- Closes a plastic electronics box on a simulator's floor, where shoes and dropped keys can hit it.
- Datum: the middle of the box's top rim. The rim is 150 mm along x and 86 mm along y.
- Four screw posts at x = ±70, y = ±38 mm take 2.9 mm tapping screws.
- The box's front, at y = 43 mm, is open from the rim down. A row of plugs sticks out there to y = 52.5 mm, with its top 18.4 mm below the rim. Cover the opening above the plugs without touching them.
- The lid may reach 15 mm past the front, and must come off without unplugging anything.
- 50 a year.

A flat sheet would leave the front open above the plugs, so the lid gets a flap. One bend in 3 mm 5052 aluminium does it, laser cut and anodised, and it stands up to a shoe.

The flap is 20 mm high measured from the lid's top, so it ends 17 mm below the rim. That leaves 1.4 mm over the plugs, and the lid lifts straight off.

The flap's outer face stands 9 mm in front of the box, which leaves a 6 mm gap behind it. This is for the bend: the front holes then lie 14 mm from the outer face, and their edges are about 6 mm clear of the bend with its 3 mm inside radius. With the flap flat on the box's front they would almost touch it and be pulled out of round. The four holes are 3.4 mm. The lid measures 150 × 95 mm, flush with the box at the sides and back.

The part in build123d (millimetres):

```python
"""Power lid. It is drawn top down; its flap closes the box's front above the plugs.

The origin is midway along the line where the lid's top and the flap's outer face would meet,
52 in front of the middle of the box's rim and 3 above it. x runs back, y along the flap and z down.
"""

import math
from build123d import *

CORNER_R = 3
CLEAR = {3: 3.4, 4: 4.5, 5: 5.5, 6: 6.6, 8: 9}
BOX = (150, 86)
LID_T = 3
LID_SCREW = (70, 38)
LID_FLAP = 20
UP = (Align.CENTER, Align.CENTER, Align.MIN)
X = Vector(1, 0, 0)
SIDES = (-1, 1)


def four(x, y, at=(0, 0)):
    return [(at[0] + i * x, at[1] + j * y) for i in SIDES for j in SIDES]


def frame(origin, z, x=None):
    return Location(Plane(origin, x_dir=x, z_dir=z))


def strip_section(path, thickness, radius):
    """The edge of a strip that is bent to a path of (x, z) corners on its middle line."""
    points = [Vector(*p) for p in path]
    ways = [(b - a).normalized() for a, b in zip(points, points[1:])]
    left = [Vector(-w.Y, w.X) for w in ways]
    shifts = [left[0], *((a + b) / (1 + a.dot(b)) for a, b in zip(left, left[1:])), left[-1]]
    turns = [0, *(math.copysign(1, a.cross(b).Z) for a, b in zip(ways, ways[1:])), 0]
    corners = [(p + shift * s * thickness / 2, s * turn) for s in SIDES for p, shift, turn in list(zip(points, shifts, turns))[::-s]]
    with BuildSketch(Plane.XZ) as edge:
        Polygon(*[p for p, _ in corners], align=None)
        for p, inside in corners:
            if inside:
                fillet(edge.vertices().sort_by_distance(p)[0], radius if inside > 0 else radius + thickness)
    return edge.sketch


LID_R, LID_FRONT = 3, BOX[1] / 2 + 3 * LID_T
LID_PATH = [(LID_FRONT + BOX[1] / 2, LID_T / 2), (LID_T / 2, LID_T / 2), (LID_T / 2, LID_FLAP)]
LID_HOLES = four(*LID_SCREW[::-1], (LID_FRONT, 0))
path = LID_PATH
width = BOX[0]
foot_holes = LID_HOLES
leg_holes = []
sheet = LID_T
radius = LID_R
hole = CLEAR[3]

with BuildPart() as angle:
    extrude(strip_section(path, sheet, radius), width / 2, both=True)
    fillet(angle.edges().filter_by(Axis.Z).group_by(Axis.X)[-1] + angle.edges().filter_by(Axis.X).group_by(Axis.Z)[-1], CORNER_R)
    with Locations(*[Pos(*p) for p in foot_holes], *[frame((0, *p), X) for p in leg_holes]):
        Cylinder(hole / 2, sheet, align=UP, mode=Mode.SUBTRACT)

result = angle.part
```
